This member closes the front or rear of a small robot's frame and holds up its deck and load platform. Dimensions run from its mid-length, its top face and its outer end face.

- Side members: walls 3 thick, outer faces 135 apart. Their tops lie 3 below this part's top face, their ends 3 behind its outer face.
- Corner pieces inside: M3 threads at ±57, 11.5 and 24.5 down.
- Platform posts: M3 studs at ±56, 15 in from the outer face, through a 2 mm deck that lies on top. Each brings down 48 N.
- Two spare M3 threads for customers at ±45, on the same line.
- Two 12 mm openings for small sensors at ±41, 14.5 down.
- Tyres leave 138 mm of width.
- Chair legs and the like can strike the outer face between the tyres.

Yearly need: 2,000.

A wall to close the end and a ledge for the deck make an angle. I use 35 × 20 × 3 aluminium 6061-T6, sawn to 135 mm, milled, tapped and anodised, with the ledge at the top.

The ledge lies on the side members' walls, so the platform's load passes by contact and the corner screws only hold the frame together. Even if the ledge had to carry a post alone, 48 N at 12 mm from the wall gives 576 N mm. Over a strip about 23 mm wide that is some 17 MPa.

At 3 mm thick the ledge gives each M3 stud a full diameter of thread, so no nuts are needed underneath. The corner screws are countersunk and leave the outer face flush. The sensor openings are plain 12 mm holes.

CAD program (FreeCAD, mm):

```python
"""End rail, drawn upside down: the ledge's top face is at z = 0, and Z points down in the robot."""

import FreeCAD as App
import Part
from FreeCAD import Vector

WHEEL_D = 85
M3 = 3
M3_CLEAR = 3.4
SINK_D = 6.8  # countersink for ISO 10642 M3
RAIL_H, RAIL_FLANGE, RAIL_T = 35, 20, 3
SIDE_L, END_L = 200, 135
AXLE_UP = 20.5  # above a side rail's underside
EYE_D, EYE_Y = 12, 41  # sensor holes in the end walls
SPARE_TAP_Y = 45
CORNER_HOLE = 7.5  # from the heel
CORNER_END_PITCH = 13
ACRYLIC_T = 2
POST_X, POST_Y = 88, 56
AXLE_Z = WHEEL_D / 2
SIDE_Y, END_X = END_L / 2, SIDE_L / 2 + RAIL_T
INSIDE_Y = SIDE_Y - RAIL_T
RAIL_Z = AXLE_Z - AXLE_UP
FLOOR_Z = RAIL_Z + RAIL_T
FLOOR_TOP = FLOOR_Z + ACRYLIC_T
DECK_Z = RAIL_Z + RAIL_H + RAIL_T
CORNER_Z = (FLOOR_TOP + DECK_Z - RAIL_T) / 2  # midway between the floor and the end rail's flange
SIGNS = (1, -1)
CORNERS = [(1, 1), (-1, 1), (-1, -1), (1, -1)]  # signs for the four corner screws: along the rail, and down
END_EYES = [(i * EYE_Y, DECK_Z - AXLE_Z - RAIL_T) for i in SIGNS]
END_SINKS = [(i * (INSIDE_Y - CORNER_HOLE), DECK_Z - CORNER_Z + j * CORNER_END_PITCH / 2) for i, j in CORNERS]
END_TAPS = [(i * y, END_X - POST_X) for i in SIGNS for y in (POST_Y, SPARE_TAP_Y)]


def angle_bar(length, sinks, taps):
    """A length of rail along X: the wall's outer face at y = 0, the flange's at z = 0."""
    profile = [
        (0, 0),
        (RAIL_FLANGE, 0),
        (RAIL_FLANGE, RAIL_T),
        (RAIL_T, RAIL_T),
        (RAIL_T, RAIL_H),
        (0, RAIL_H),
        (0, 0),
    ]
    wire = Part.makePolygon([Vector(-length / 2, y, z) for y, z in profile])
    bar = Part.Face(wire).extrude(Vector(length, 0, 0))
    for x, z in sinks:
        start = Vector(x, 0, z)
        bar = bar.cut(Part.makeCylinder(M3_CLEAR / 2, RAIL_T, start, Vector(0, 1, 0)))
        # 90 degree countersink: as deep as its radius
        bar = bar.cut(Part.makeCone(SINK_D / 2, 0, SINK_D / 2, start, Vector(0, 1, 0)))
    for x, y in taps:
        bar = bar.cut(Part.makeCylinder(M3 / 2, RAIL_T, Vector(x, y, 0)))
    return bar


rail = angle_bar(END_L, END_SINKS, END_TAPS)
for x, z in END_EYES:
    rail = rail.cut(Part.makeCylinder(EYE_D / 2, RAIL_T, Vector(x, 0, z), Vector(0, 1, 0)))

result = rail
Part.show(result)
```
